Design the first of three jaws that close on a drill bit's shank, from 10.3 mm down to 0.6 mm across. Measured forward from the chuck's rear seat, it slides in a 5.95 mm bore slanted 15 degrees that meets the chuck's axis at 63 mm, and is driven by a conical nut lying from 26 to 33 mm, whose single right-hand thread has a 1.25 mm axial pitch, flanks of 3 and 45 degrees, and crests and roots 1.25 and 2.0 mm outward from the jaw's axis; with the jaw fully open, a tooth root falls at 33 mm, and the jaw must stop there against the nut's front face. The nut pushes with 1,800 N and the jaw presses the shank with 4,500 N, a cover closes the space behind at 5.7 mm, and 200,000 of this jaw are made a year.

The jaw must slide freely yet bite steel, so I mill it from 42CrMo4 rod, harden it, and grind it to 5.9 mm for 0.05 mm of clearance.

Closing takes 4.85 / sin 15° = 18.7 mm of travel, 18.1 mm along the chuck. With the nut's 7 mm, the teeth must span about 25 mm, or 26 mm along the jaw. A length of 40 mm leaves some 14 mm for gripping.

Teeth are 0.75 mm high, with crests 1.75 mm from the axis, so they overlap the nut's thread by 0.5 mm. They are curved to the nut's small end and lean 1.1 degrees with its helix. A shoulder at the front of the teeth meets the nut's face as the open stop.

The gripping land runs parallel to the chuck's axis, between facets at 120 degrees that let three jaws meet. A V 0.1 mm deep splits it into two strips, each 0.35 mm wide, whose edges bite.

The part in build123d (millimetres):

```python
"""Jaw A.

It is drawn wide open in the chuck, with z forward from the rear seat, then stood upright: the centre of its tail at the origin, its axis along z.
"""

from math import atan, cos, degrees, pi, radians, tan
from build123d import *

LENGTH = 57.3
SLANT = 15
APEX_Z = 63  # where the axes of the jaw bores meet
JAW_D = 5.9
JAW_L = 40
JAW_CHAMFER = 0.3
OPEN_D, CLOSED_D = 10.3, 0.6  # for shanks of 0.8 to 10
BITE_DEPTH = 0.1  # a V along each land leaves two edges that bite
JAW_TAIL_Z = 8.4  # wide open
TAPER = tan(radians(SLANT))
PITCH, LOAD_FLANK, BACK_FLANK, TOOTH_H = 1.25, 3, 45, 0.75
JAW_ROOT = 1
NUT_ROOT = 2
TEETH = 20
JAW_CREST = JAW_ROOT + TOOTH_H
NUT_Z = 26
NUT_FRONT = 33


def jaw_r(z):
    """How far a jaw's axis lies from the chuck's."""
    return (APEX_Z - z) * TAPER


JAW_OPEN = Location((jaw_r(JAW_TAIL_Z), 0, JAW_TAIL_Z), (0, -SLANT, 0))
TOOTH_ARC = jaw_r(NUT_FRONT) + JAW_ROOT  # the teeth are curved to the nut's small end, and lean as its helix does in the middle
TOOTH_LEAN = degrees(atan(PITCH / pi / (jaw_r(NUT_Z) + jaw_r(NUT_FRONT) + JAW_ROOT + NUT_ROOT)))
CREST_ARC = TOOTH_ARC + TOOTH_H
CREST_CENTRE = JAW_CREST * cos(radians(SLANT)) - CREST_ARC  # from the jaw's axis
CREST_END = Plane(JAW_OPEN).to_local_coords(Vector(jaw_r(NUT_FRONT) + JAW_D / 2, 0, NUT_FRONT - 0.1)).Z


def section(*corners):
    """A half section from its corners: (r, z), or (r, z, blend radius)."""
    with BuildSketch(Plane.XZ) as sketch:
        with BuildLine():
            Polyline([corner[:2] for corner in corners], close=True)
        make_face()
        for r, z, blend in (corner for corner in corners if len(corner) == 3):
            fillet(sketch.vertices().sort_by_distance((r, z, 0))[0], blend)
    return sketch.sketch


def buttress(r, z, depth):
    """The groove of the thread, from its root: a jaw's opens outward, and the nut's, of negative depth, inward."""
    return section((r, z), (r + depth, z + depth * tan(radians(LOAD_FLANK))), (r + depth, z - depth * tan(radians(BACK_FLANK))))


def tooth_gaps(number):
    """Roots (r, z) of jaw 0, 1 or 2, from the front; each jaw leads the one before by a third of a pitch."""
    places = [NUT_FRONT + (number / 3 - k) * PITCH for k in range(TEETH + 1)]
    (r, z), *gaps = [(jaw_r(z) + JAW_ROOT, z) for z in places]
    # The first gap is cut short at the stop shoulder
    return [(r + (z - NUT_FRONT) / tan(radians(BACK_FLANK)), NUT_FRONT), *gaps]


number = 0

(stop_r, stop_z), *gaps = tooth_gaps(number)
with BuildPart() as gap:
    revolve(buttress(TOOTH_ARC, 0, 1.5 * TOOTH_H).rotate(Axis.Z, -30), Axis.Z, 60)
with BuildPart() as jaw:
    with BuildSketch(Plane(JAW_OPEN)):
        Circle(JAW_D / 2)
    extrude(amount=JAW_L)
    chamfer(jaw.edges().filter_by(GeomType.CIRCLE), JAW_CHAMFER)
    # Grooved land between two facets at 120 degrees
    with BuildSketch():
        Circle(OPEN_D)
        with Locations(((OPEN_D - CLOSED_D) / 2 + JAW_D, 0)):
            RegularPolygon(JAW_D, 6, mode=Mode.SUBTRACT)
        Rectangle(OPEN_D, OPEN_D)
        RegularPolygon(OPEN_D / 2 + BITE_DEPTH, 6)
    extrude(amount=LENGTH, mode=Mode.SUBTRACT)
    # Crests, stop shoulder and teeth
    with BuildSketch(Plane(JAW_OPEN)):
        Circle(JAW_D)
        with Locations((CREST_CENTRE, 0)):
            Circle(CREST_ARC, mode=Mode.SUBTRACT)
    extrude(amount=CREST_END, mode=Mode.SUBTRACT)
    revolve(section((stop_r, stop_z), (stop_r + JAW_D, stop_z), (stop_r + JAW_D, stop_z - PITCH),
                    (stop_r + PITCH / tan(radians(BACK_FLANK)), stop_z - PITCH)), Axis.Z, mode=Mode.SUBTRACT)
    with Locations(*[(r - TOOTH_ARC, 0, z) for r, z in gaps]):
        add(gap.part, rotation=(TOOTH_LEAN, 0, 0), mode=Mode.SUBTRACT)
with BuildPart() as upright:
    add(JAW_OPEN.inverse() * jaw.part)

result = upright.part
```
